One bracing piece is wanted for two kinds of right-angled corner in a welded tracked machine, ten corners in each machine and 100 pieces a year. Six are under engine bearers: level plates 25 thick that reach 170 mm from an upright hull wall. A mount stands on each, 100 mm from the wall, and may press with 10 kN. The other four stiffen a 50 mm plate that carries a track's drive, where it meets the end wall of the track frame. There a sprocket turns close by, so measured from the corner stay within 160 mm along each face. Both faces of every corner are flat, and a weld already runs along the corner itself. Expect mud, vibration and shock.

With ten corners in a machine I want one shape that fits them all, so it is a flat triangle of 15 mm S355 with legs of 150. That stays inside the 160 limit and reaches past the engine mount, which stands 100 from the wall. The mount's moment is 10 kN x 0.1 m = 1 kNm; over a depth of 150 it becomes a push and pull of about 7 kN at the wall, which is light work for the welds.

The inner corner is cut off by 25, so the piece passes over the weld that is already there. The two tips end in blunt noses 25 wide instead of points, which would burn away under the torch. The piece is symmetrical, so it can't be fitted the wrong way round. It is cut from plate and welded in without drilling or bending.

CAD program (CadQuery, mm):

```python
"""Gusset."""

import cadquery as cq

leg, nose = 150, 25
t = 15

result = (
    cq.Workplane("XY")
    .polyline([(nose, 0), (leg, 0), (leg, nose), (nose, leg), (0, leg), (0, nose)])
    .close()
    .extrude(t / 2, both=True)
)
```
